- Job: hold the gear motor that tilts an android's trunk sideways. It hangs from a horizontal deck.
- Datum: the motor's axis, and its front face.
- Motor: 52 mm across, pilot 32 mm and 2 mm high, four M5 threads on a 40 mm circle, two of them on the vertical.
- Deck: its underside lies 32 mm above the axis. It has two holes for M5 screws, 40 mm apart, centred on the axis and 4.8 mm in front of the motor's face.
- The pinion on the shaft, 13.5 mm in pitch radius, starts 10 mm in front of the motor's face. The sector it drives sweeps past 10.5 mm in front of that face, reaching to 12 mm below the axis.
- Load: 2000 N at the teeth, sideways, at peak torque.
- Indoors, under a cover. 20 a year.

The plate has to fit between motor and pinion, a gap of 10 mm. Stock aluminium of 9.53 mm nearly fills it, and is thick enough to take M5 threads in its edge with 2.3 mm of metal on each side.

The outline is laser-cut: a round end of 27 mm radius about the motor, with straight sides to the foot. It just covers the 52 mm case.

The pilot bore is then finished to 32 mm, so that the gears keep their centre distance. The motor's screws are sunk 5.2 mm, because the sector sweeps over the lowest one. Their counterbores break slightly into the bore, but only on the gear side; the 2 mm pilot sits in the full bore behind. The bore's 0.4 mm lead-in is on the motor's side, where the pilot enters; on the gear side it would be of no use, and the pilot would meet a sharp edge. It leaves 1.6 mm of the pilot's height to centre the motor.

The foot has two M5 threads, 10 mm deep. The tooth force tips the plate with 2000 N × 45.5 mm = 91 N m. Carried by the far screw alone, 47 mm from the foot's edge, that is 1.9 kN, or 137 MPa in an M5.

The model, in CadQuery:

```python
"""Upper motor plate, drawn upside down: its foot, which meets the deck, points to -y. The motor's face lies on z = 0, and the gears are toward +z."""

import cadquery as cq

PITCH = {2: 0.4, 2.5: 0.45, 3: 0.5, 4: 0.7, 5: 0.8}
CLEAR = {2: 2.4, 2.5: 2.9, 3: 3.4, 4: 4.5, 5: 5.5, 8: 9}
COUNTERBORE = {2.5: (5, 2.7), 3: (6, 3.2), 4: (7.5, 4.2), 5: (9.5, 5.2)}  # across, deep
LEAD_IN = 0.4
SLAB = 9.53

GEAR_MOTORS = {52: (52, 105, 52, 32, 40, 5, 4, 12, 30, 4), 42: (42, 100, 48, 22, 35, 3, 4, 10, 25, 3), 28: (28, 66, 32, 16, 22, 3, 2, 6, 19, 0)}

WAIST_MODULE, SECTOR_TEETH, PINION_TEETH = 1.5, 80, 18
WAIST_CENTRES = WAIST_MODULE * (SECTOR_TEETH + PINION_TEETH) / 2
MOTOR_FOOT = 20
HIGH_FORK = 105.5

length = HIGH_FORK

foot = WAIST_CENTRES - length
pilot, screw_circle, screw, screws = GEAR_MOTORS[52][3:7]

# A round end of radius 27 at the origin, whose tangents run to the foot
plate = (
    cq.Workplane("XY")
    .moveTo(27, 0)
    .threePointArc((0, 27), (-27, 0))
    .lineTo(-27, foot)
    .lineTo(27, foot)
    .close()
    .extrude(SLAB)
)

# Pilot and screws of a gear motor that lies against the underside
plate = plate.cut(cq.Workplane("XY").circle(pilot / 2).extrude(SLAB))
plate = (
    plate.faces("<Z")
    .edges("%CIRCLE")
    .edges(cq.selectors.RadiusNthSelector(0))
    .chamfer(LEAD_IN)  # the lead-in is where the pilot enters
)
plate = (
    plate.copyWorkplane(cq.Workplane("XY", origin=(0, 0, SLAB)))
    .polarArray(screw_circle / 2, 90, 360, screws)
    .cboreHole(CLEAR[screw], *COUNTERBORE[screw])
)

# Tapped 10 deep, with the core hole two pitches deeper
plate = (
    plate.copyWorkplane(cq.Workplane("XZ", origin=(0, foot, SLAB / 2)))
    .pushPoints([(s * MOTOR_FOOT, 0) for s in (1, -1)])
    .cboreHole(5 - PITCH[5], 5, 10, depth=10 + 2 * PITCH[5])
)

result = plate
```
